A capo presses six nylon strings onto a fret with a steel arm. This part is the soft cover between arm and strings.

- The arm's section is 5.5 mm towards the strings by 4.5 mm, with 0.5 mm corner radii. From the datum, a hinge axis below the arm, it is straight from x = 6.1 to 71.1. At x = 6.1 it bends towards the neck at a centre-line radius of 10 mm.
- The fingerboard is flat and fills x = 13 to 71. The strings are 0.7 to 1.1 mm thick and cross the arm at right angles.
- The string face must lie 5 to 5.5 mm from the arm's centre line, because the clamp's gap is set from it.
- It carries 60 N spread over the strings, and 100 N at times.
- It must stay put in use, hide the arm's cut end, and be no wider than 12 mm along the strings.
- Skin contact and sweat. Yearly need: 50,000.

A thermoplastic rubber profile, extruded and cut straight, needs no mould. The bore is 5.2 × 4.2 mm, 0.3 under the arm each way, so the stretched rubber grips without glue.

Two lips bear on the strings, 5.2 mm from the arm's centre. The groove between them, 3 mm wide and 1.5 deep, gives the rubber room to spread, so the lips can follow strings of different thickness. Their edges are rounded to 0.5 mm. The walls are 1.65 mm at the sides, 1.4 at the back and 1.1 under the groove, and the whole is 7.5 mm wide.

The straight face runs from x = 10 to 72.5, which spans the fingerboard and covers the arm's end by 1.4 mm. Another 12 mm is pushed round the start of the bend and takes a gentle curve there. In that stretch the arm presses the thin wall out into the groove, clear of the strings.

The part in FreeCAD (millimetres):

```python
"""Sleeve."""

import FreeCAD as App
import Part
from FreeCAD import Vector
from math import cos, radians, sin, sqrt

FRAME_DEPTH, FRAME_WIDTH, FRAME_EDGE = 5.5, 4.5, 0.5
FRAME_ANGLE, FRAME_RADIUS = 64, 10  # between the arms; centre line of the bend
BEND_TO_PIVOT, PIVOT_SPACING, FRAME_TAIL = 6.5, 37, 3.5
STRING_ARM = 65  # ends inside the sleeve
SLEEVE_WIDTH, SLEEVE_EDGE = 7.5, 0.3
SLEEVE_BACK, SLEEVE_FACE = 4, 5.2  # back and string face, from the bar's centre
GROOVE_WIDTH, GROOVE_DEPTH, GROOVE_RADIUS, LIP_RADIUS = 3, 1.5, 1, 0.5
SLEEVE_START, SLEEVE_STRAIGHT, SLEEVE_RADIUS, SLEEVE_BEND = 10, 62.5, 35, 19.5
SLEEVE_GRIP = 0.3  # the bore is this much under the bar, whose rounded end leads it on
SIDE_ARM = Vector(cos(radians(FRAME_ANGLE)), -sin(radians(FRAME_ANGLE)), 0)
STRING_ARM_Y = -SIDE_ARM.y * BEND_TO_PIVOT + FRAME_RADIUS * (1 + SIDE_ARM.x)
SLEEVE_END = Vector(SLEEVE_START + SLEEVE_STRAIGHT, STRING_ARM_Y, 0)
BORE = (FRAME_DEPTH - SLEEVE_GRIP, FRAME_WIDTH - SLEEVE_GRIP, FRAME_EDGE)


def frame_line():
    """The frame's centre line, from the lever's end to the end of the string arm."""
    start = SIDE_ARM * (PIVOT_SPACING + FRAME_TAIL)
    end = SIDE_ARM * -BEND_TO_PIVOT
    centre = Vector(end.x - SIDE_ARM.y * FRAME_RADIUS, STRING_ARM_Y - FRAME_RADIUS, 0)
    half = radians(FRAME_ANGLE / 2)
    middle = centre + Vector(-cos(half), sin(half), 0) * FRAME_RADIUS
    top = centre + Vector(0, FRAME_RADIUS, 0)
    return Part.Wire([
        Part.LineSegment(start, end).toShape(),
        Part.Arc(end, middle, top).toShape(),
        Part.LineSegment(top, top + Vector(STRING_ARM, 0, 0)).toShape(),
    ])


def rounded_wire(corners, radii):
    """Closed wire through square corners, each rounded to its radius."""
    arcs = []
    for i, corner in enumerate(corners):
        back = (corners[i - 1] - corner).normalize() * radii[i]
        ahead = (corners[(i + 1) % len(corners)] - corner).normalize() * radii[i]
        middle = corner + (back + ahead) * (1 - sqrt(0.5))
        arcs.append((corner + back, middle, corner + ahead))
    edges = []
    for arc, following in zip(arcs, arcs[1:] + arcs[:1]):
        edges.append(Part.Arc(*arc).toShape())
        # neighbouring arcs may meet without a straight between them
        if (following[0] - arc[2]).Length > 1e-6:
            edges.append(Part.LineSegment(arc[2], following[0]).toShape())
    return Part.Wire(edges)


def bar(path, depth, width, edge):
    """Bar with rounded edges, along a path in the XY plane."""
    line = path.Edges[0]
    start = line.valueAt(line.FirstParameter)
    across = line.tangentAt(line.FirstParameter).cross(Vector(0, 0, 1)) * (depth / 2)
    up = Vector(0, 0, width / 2)
    corners = [start - across - up, start + across - up, start + across + up, start - across + up]
    return path.makePipeShell([rounded_wire(corners, [edge] * 4)], True, False, 1)


def sleeve_outline():
    """The sleeve's section about the bar's centre: two lips bear on the strings, towards -y."""
    floor = GROOVE_DEPTH - SLEEVE_FACE
    groove = GROOVE_WIDTH / 2
    side = SLEEVE_WIDTH / 2
    corners = [
        (floor, groove, GROOVE_RADIUS),
        (-SLEEVE_FACE, groove, LIP_RADIUS),
        (-SLEEVE_FACE, side, LIP_RADIUS),
        (SLEEVE_BACK, side, SLEEVE_EDGE),
        (SLEEVE_BACK, -side, SLEEVE_EDGE),
        (-SLEEVE_FACE, -side, LIP_RADIUS),
        (-SLEEVE_FACE, -groove, LIP_RADIUS),
        (floor, -groove, GROOVE_RADIUS),
    ]
    return rounded_wire(
        [SLEEVE_END + Vector(0, y, z) for y, z, radius in corners],
        [radius for y, z, radius in corners],
    )


def bend_point(angle):
    """Point on the sleeve's bend, at an angle from its straight part."""
    return Vector(
        SLEEVE_START - SLEEVE_RADIUS * sin(radians(angle)),
        STRING_ARM_Y + SLEEVE_RADIUS * (cos(radians(angle)) - 1),
        0,
    )


straight = Part.LineSegment(SLEEVE_END, bend_point(0)).toShape()
bend = Part.Arc(bend_point(0), bend_point(SLEEVE_BEND / 2), bend_point(SLEEVE_BEND)).toShape()
path = Part.Wire([straight, bend])
bore = bar(frame_line(), *BORE)
# The frame's bend presses the wall under the bar out into the groove
web = bar(frame_line(), 2 * (SLEEVE_FACE - GROOVE_DEPTH), SLEEVE_WIDTH, SLEEVE_EDGE).common(
    bar(path, 2 * SLEEVE_FACE, FRAME_WIDTH, SLEEVE_EDGE)
)
# open at the free end
opening = bar(Part.Wire([straight]), *BORE)
sleeve = path.makePipeShell([sleeve_outline()], True, False, 1).fuse(web).removeSplitter()

result = sleeve.cut(bore).cut(opening).removeSplitter()
Part.show(result)
```
